An arm's tool head ends in a ring, 56 mm outside and 41 mm in the bore, with six M4 threads on a 49 mm circle. This piece joins a gripper to it and closes the bore against splashes (IP54).

The gripper's foot is 30 × 26 mm and centred on the axis, with its 30 mm side along a line through two opposite M4 threads. It has four M3 threads, 6.5 mm deep, at 11 mm to each side of the centre, two of them 8 mm to one side of the other centre line and two 5 mm to the opposite side. The gripper must be removable as a unit from outside, without opening the head. Loads are 88 N at the flange and about 4 N m of bending from what the fingers hold. One goes on each arm, 1,000 a year.

A turned disc of 6061-T6 does all but one thing: it centres, seals and carries two screw patterns, but it doesn't keep the head closed when the gripper comes off.

The flange is 3 mm thick and 57 mm across. That just covers the heads of six M4 button screws, which reach 56.6 mm. The same heads clear the corners of the gripper's foot.

Behind the flange a 40.96 mm spigot, 4 mm long, centres the disc in the head. It has a groove for a thin O-ring.

The gripper's four M3 screws go in from the spigot side, countersunk, before the disc is fitted. They pass through the full 7 mm, so M3 × 12 screws leave about 5 mm in the gripper's threads. The centre has no hole, so the O-ring and the cones under the four M3 heads are all there is to seal; threadlocker goes on those cones as well as on the threads. To take the gripper off, its cable is unplugged and only the six outer screws are undone. But the disc comes off with the gripper and leaves the bore open, so the need to remove the gripper without opening the head is missed. To meet it, the disc must stay on the head, with no holes through its spigot, and the gripper must sit on a second plate, 40 mm across to fit inside the ring of M4 heads. Two M3 screws, 17 mm from the centre and beside the foot's 30 mm sides, then hold that plate from outside in blind threads in the disc. Until that is changed, switch the arm off first, and keep splashes away until a disc is back on.

The part in build123d (millimetres):

```python
"""Gripper adapter."""

from types import SimpleNamespace
from build123d import *

class Sizes(SimpleNamespace):
    __hash__ = object.__hash__


SLIP = 0.04
EDGE = 0.3
CORD, THIN_CORD = 1.5, 1  # O-rings
GLAND = {CORD: (2.6, 2), THIN_CORD: (1.6, 1.4)}  # their grooves: diameter below the bore that is sealed, and width
CLEARANCE = {2: 2.2, 2.5: 2.7, 3: 3.2, 4: 4.3}
SUNK_HEAD = 2.24
SUNK_BY = 0.1
ADAPTER_D, ADAPTER_T, ADAPTER_SPIGOT, FLANGE_PCD = 57, 3, 4, 49
HEAD_BORE = 41
ADAPTER_SEAL_Z = -ADAPTER_T - 1.3


def steps(z, *rows):
    """Corners (radius, z) of a stepped face that runs down from z; a row is (diameter, z at its end), or a cone (diameter, z, diameter there)."""
    corners = []
    for d, end, *cone in rows:
        corners += [c for c in ((d / 2, z), ((cone or [d])[0] / 2, end)) if c not in corners]
        z = end
    return corners


def broken(corners, size=EDGE):
    """The same line with its square outside corners chamfered; the metal lies to its right."""
    out = corners[:1]
    for a, b, c in zip(corners, corners[1:], corners[2:]):
        u, v = Vector(*b) - Vector(*a), Vector(*c) - Vector(*b)
        if u.normalized().cross(v.normalized()).Z < -0.8 and min(u.length, v.length) > 2.2 * size and b[0]:
            out += [tuple(Vector(*b) - u.normalized() * size)[:2], tuple(Vector(*b) + v.normalized() * size)[:2]]
        else:
            out.append(b)
    return out + corners[-1:]


def turned(outside, inside, grooves=(), recesses=()):
    """Half section of a turned piece. Grooves outside and recesses inside are (diameter, z from, z to)."""
    return Sizes(outside=broken([inside[0], *outside, inside[-1]])[1:-1], inside=broken([outside[-1], *inside[::-1], outside[0]])[-2:0:-1], grooves=grooves, recesses=recesses)


def half_section(corners, at=Location()):
    return Face(Wire.make_polygon([(r, 0, z) for r, z in corners])).moved(at)


def spin(corners, at=Location(), mode=Mode.ADD):
    revolve(half_section(corners, at), Axis(at), mode=mode)


def spin_turned(t):
    spin(t.outside + t.inside[::-1])
    for d, a, b in t.grooves:
        spin([(d / 2, a), (d, a), (d, b), (d / 2, b)], mode=Mode.SUBTRACT)
    for d, a, b in t.recesses:
        spin([(0, a), (d / 2, a), (d / 2, b), (0, b)], mode=Mode.SUBTRACT)


def gland(bore, cord, z):
    depth, width = GLAND[cord]
    return bore - depth, z + width / 2, z - width / 2


def circle_of(pcd, z, count, first=0, way=Location()):
    """Places on a bolt circle; each Z points out of the work."""
    return [Rot(0, 0, first + 360 * i / count) * Pos(pcd / 2, 0, z) * way for i in range(count)]


def within(frame, places):
    return [frame * p for p in places]


def plain(places, d, depth, **more):
    return Sizes(**{"places": places, "d": d, "depth": depth, "tap": 0, "sink": 0, "ream": 0, **more})


def sunk(places, m, depth):
    return plain(places, CLEARANCE[m], depth + 0.5, sink=round(SUNK_HEAD * m + 2 * SUNK_BY, 2))


def drill(*patterns):
    for h in patterns:
        d = h.ream or h.d
        wall = steps(0, (h.tap, -h.tap_depth), (d, -h.depth)) if h.tap else steps(0.02, (h.sink + 0.04, (d - h.sink) / 2, d), (d, -h.depth)) if h.sink else steps(0, (d, -h.depth))
        for place in h.places:
            spin([(0, 0.2), (wall[0][0], 0.2), *wall, (0, -h.depth - 0.3 * d)], place, Mode.SUBTRACT)


def gripper_feet(way):
    return [Pos(x, 0, z) * way for x in (-11, 11) for z in (-8, 5)]


GRIP_FLAT = Rot(90, 0, 0)


def gripper_adapter_section():
    return turned(steps(0, (ADAPTER_D, -ADAPTER_T), (HEAD_BORE - SLIP, -ADAPTER_T - ADAPTER_SPIGOT)), steps(0, (0, -ADAPTER_T - ADAPTER_SPIGOT)),
                  grooves=[gland(HEAD_BORE, THIN_CORD, ADAPTER_SEAL_Z)])


def gripper_adapter_holes():
    return plain(circle_of(FLANGE_PCD, 0, 6), CLEARANCE[4], ADAPTER_T + 0.5), sunk(within(Pos(0, 0, -ADAPTER_T - ADAPTER_SPIGOT) * GRIP_FLAT, gripper_feet(Rot(90, 0, 0))), 3, ADAPTER_T + ADAPTER_SPIGOT)


with BuildPart() as adapter:
    spin_turned(gripper_adapter_section())
    drill(*gripper_adapter_holes())

result = adapter.part
```
